- Guards a small servo motor that hangs out of the underside of a robot's elbow housing.
- Datum: the motor's axis at the housing's lower face; x left, y to the rear, z up.
- Opening in that face: x −42 to 54, y −33 to 55.
- Four M4 threads in the face: x −54 and 66, each at y −21 and 27.
- Motor: 56 mm square, down to z = −64. Two leads leave its rear side near z = −52 and need about 25 mm behind the motor to bend upward.
- Load: knocks by hand only. The motor is sealed in itself, so the guard need not be tight.
- It comes off from below for access to the plugs.
- Workshop air, visible part, 3,000 a year.

A guard that need not seal can be a folded tray with open corners, which saves welding. I take 2 mm DC01, laser cut in one blank and painted.

Inside, the tray is as wide as the opening, from x −42 to 54, and runs from y −33 to 59. That leaves 31 mm behind the motor for the leads. The floor's upper face is at z = −66, 2 mm below the motor.

The left and right walls end in tabs 15 mm long, turned outward, each with two 4.5 mm holes over the threads. All four screws can then be reached from below, outside the tray. The front and rear walls stop 3 mm short of the housing, so that only the tabs bear on it.

At the corners the floor is notched by 2 mm, which keeps the bends from tearing into each other. The front and rear walls reach past the side walls' edges and leave a gap of 0.5 mm, too small for a finger.

The model, in CadQuery:

```python
"""J4 motor cover. The origin lies 135 mm to the rear of the brief's datum and 20 mm below it; the axes run the same way."""

import cadquery as cq

CLEAR = {4: 4.5}

ELBOW_BOTTOM = 20
MOTOR_COVER_SCREWS = [(u, v) for u in (-54, 66) for v in (-108, -156)]

TRAY_FLOOR, TRAY = -48, (-40, 52, -166, -78)
THICKNESS = 2
BEND = 2 * THICKNESS  # outside radius; all bends have an inside radius of one thickness

x0, x1, y0, y1 = TRAY
xm, ym = (x0 + x1) / 2, (y0 + y1) / 2
height = ELBOW_BOTTOM - TRAY_FLOOR - 8
wall_foot = TRAY_FLOOR + BEND
wall_top = wall_foot + height
tab_end = x0 - BEND - THICKNESS - 15

# Half of the floor with a side wall that ends in a tab
side = (
    cq.Workplane("XZ", origin=(0, y1 - 2, 0))
    .moveTo(xm, TRAY_FLOOR)
    .lineTo(x0, TRAY_FLOOR)
    .tangentArcPoint((-BEND, BEND))
    .lineTo(x0 - BEND, wall_top)
    .tangentArcPoint((-THICKNESS, THICKNESS))
    .lineTo(tab_end, ELBOW_BOTTOM - THICKNESS)
    .lineTo(tab_end, ELBOW_BOTTOM)
    .lineTo(x0 - BEND - THICKNESS, ELBOW_BOTTOM)
    .tangentArcPoint((BEND, -BEND))
    .lineTo(x0 - THICKNESS, wall_foot)
    .tangentArcPoint((THICKNESS, -THICKNESS))
    .lineTo(xm, TRAY_FLOOR + THICKNESS)
    .close()
    .extrude(y1 - y0 - 4)
    .edges("|Z and <X")
    .fillet(3)
)
# The wall is wider than its bends
side = side.union(
    cq.Workplane("XY", origin=(x0 - BEND, ym, wall_foot))
    .box(THICKNESS, y1 - y0 - 4 + 2 * 3.5, height, centered=(False, True, False))
)

# Half of the floor with a plain end wall
end = (
    cq.Workplane("YZ", origin=(x0 + 2, 0, 0))
    .moveTo(ym, TRAY_FLOOR)
    .lineTo(y0, TRAY_FLOOR)
    .tangentArcPoint((-BEND, BEND))
    .lineTo(y0 - BEND, wall_top + 1)
    .lineTo(y0 - THICKNESS, wall_top + 1)
    .lineTo(y0 - THICKNESS, wall_foot)
    .tangentArcPoint((THICKNESS, -THICKNESS))
    .lineTo(ym, TRAY_FLOOR + THICKNESS)
    .close()
    .extrude(x1 - x0 - 4)
)
end = end.union(
    cq.Workplane("XY", origin=(xm, y0 - BEND, wall_foot))
    .box(x1 - x0 - 4 + 2 * 6, THICKNESS, height + 1, centered=(True, False, False))
)

part = (
    side.union(side.mirror("YZ", (xm, 0, 0)))
    .union(end)
    .union(end.mirror("XZ", (0, ym, 0)))
)

holes = (
    cq.Workplane("XY", origin=(0, 0, ELBOW_BOTTOM - THICKNESS))
    .pushPoints(MOTOR_COVER_SCREWS)
    .circle(CLEAR[4] / 2)
    .extrude(THICKNESS)
)

result = part.cut(holes)
```
